- A double gear in a toy's reduction: it takes drive from a fast pinion and passes it to the last gear, 5 to 1.
- Datum: its own axis; z = 0 at its lower end (mm).
- Pin: fixed steel, 2.0 diameter. Housing bosses limit the gear to z −0.2 to 7.9.
- Driving pinion: acetal, module 0.5, 10 teeth, shift +0.3, centres 13, z 5.0 to 8.3. A wheel on the same axis as that pinion begins at z 8.3.
- Driven gear: acetal, module 0.6, 50 teeth, shift −0.3, centres 18, z 0.2 to 3.7. It moves up by 1 when an overload clutch slips, and must stay in mesh.
- All teeth: 20 degrees, backlash 0.1.
- Load: 0.4 N m at the driven gear, at about 120 rpm here; greased.
- 50,000 a year.

Both gears that it meets are acetal, so this one is PA6: unlike plastics wear less on each other. One moulding holds both rings of teeth true to the same bore.

The pinion has 10 teeth of module 0.6. It is 5.3 mm long, so the driven gear stays in mesh when it rises to z 4.7. The load is 0.4 / 0.015 = 27 N, about 27 / (3.5 × 0.6 × 0.3) = 43 MPa at the tooth root. That is high for damp PA6 and must be tested. A profile shift of +0.3 thickens the roots, and 1.36 mm remains between them and the bore.

The wheel above it has 42 teeth of module 0.5 and is 2.4 mm wide, all of it on the driving pinion. Its web is sunk 1.1 mm below the hub's running face, so the gate's mark can't rub. The bore is 2.15 mm, and the height of 7.7 mm leaves 0.4 mm of end float.

The model, in CadQuery:

```python
"""Third gear."""

from math import acos, cos, degrees, pi, radians, sin, tan
import cadquery as cq

FINE = 0.5
FINE_WHEEL = 42
LAST = 0.6
LAST_PINION = 10
SHIFT, FINE_BACKLASH, FINE_W, LEVEL = 0.3, 0.1, 2.4, 3
FINE_HUB_R, FINE_RECESS = 2.6, 1.1  # the web lies so far under the hub's running face
OUTPUT_Y = 4.5
FIRST_TOP_Y = 18
DOWEL_D = 2


def polar(r, angle):
    return r * cos(radians(angle)), r * sin(radians(angle))


def gear_blank(z0, z1, module, teeth, shift, backlash):
    """A 20 degree spur gear with a tooth on +x; its flanks run radially below the base circle."""
    pressure, pitch_r = radians(20), module * teeth / 2
    base = pitch_r * cos(pressure)
    tip, root = pitch_r + module * (1 + shift), pitch_r - module * (1.25 - shift)
    middle, pitch = (base + tip) / 2, 360 / teeth

    def half(r):
        roll = acos(min(base / r, 1))
        on_pitch = (pi / 2 + 2 * shift * tan(pressure) - backlash / 2 / module) / teeth
        return degrees(on_pitch + tan(pressure) - pressure - tan(roll) + roll)

    outline = cq.Workplane("XY", origin=(0, 0, z0)).moveTo(*polar(root, -half(base)))
    for k in range(teeth):
        at = pitch * k
        outline = (
            outline.lineTo(*polar(base, at - half(base)))
            .threePointArc(polar(middle, at - half(middle)), polar(tip, at - half(tip)))
            .lineTo(*polar(tip, at + half(tip)))
            .threePointArc(polar(middle, at + half(middle)), polar(base, at + half(base)))
            .lineTo(*polar(root, at + half(base)))
            .threePointArc(polar(root, at + pitch / 2), polar(root, at + pitch - half(base)))
        )
    return outline.close().extrude(z1 - z0)


THIRD_TOP_Y, THIRD_FOOT_Y = FIRST_TOP_Y - 2 * LEVEL, OUTPUT_Y - 0.2
THIRD_H = THIRD_TOP_Y - THIRD_FOOT_Y
height = THIRD_H

wheel = gear_blank(height - FINE_W, height, FINE, FINE_WHEEL, -SHIFT, FINE_BACKLASH)
pinion = gear_blank(0, height - FINE_W, LAST, LAST_PINION, SHIFT, FINE_BACKLASH)
recess = (
    cq.Workplane("XZ")
    .polyline([
        (FINE_HUB_R, height),
        (FINE_HUB_R + 0.1, height - FINE_RECESS),
        (8.4, height - FINE_RECESS),
        (8.5, height),
    ])
    .close()
    .revolve(360, (0, 0), (0, 1))
)
bore = cq.Workplane("XY").circle((DOWEL_D + 0.15) / 2).extrude(height)

result = wheel.union(pinion).cut(recess).cut(bore)
```
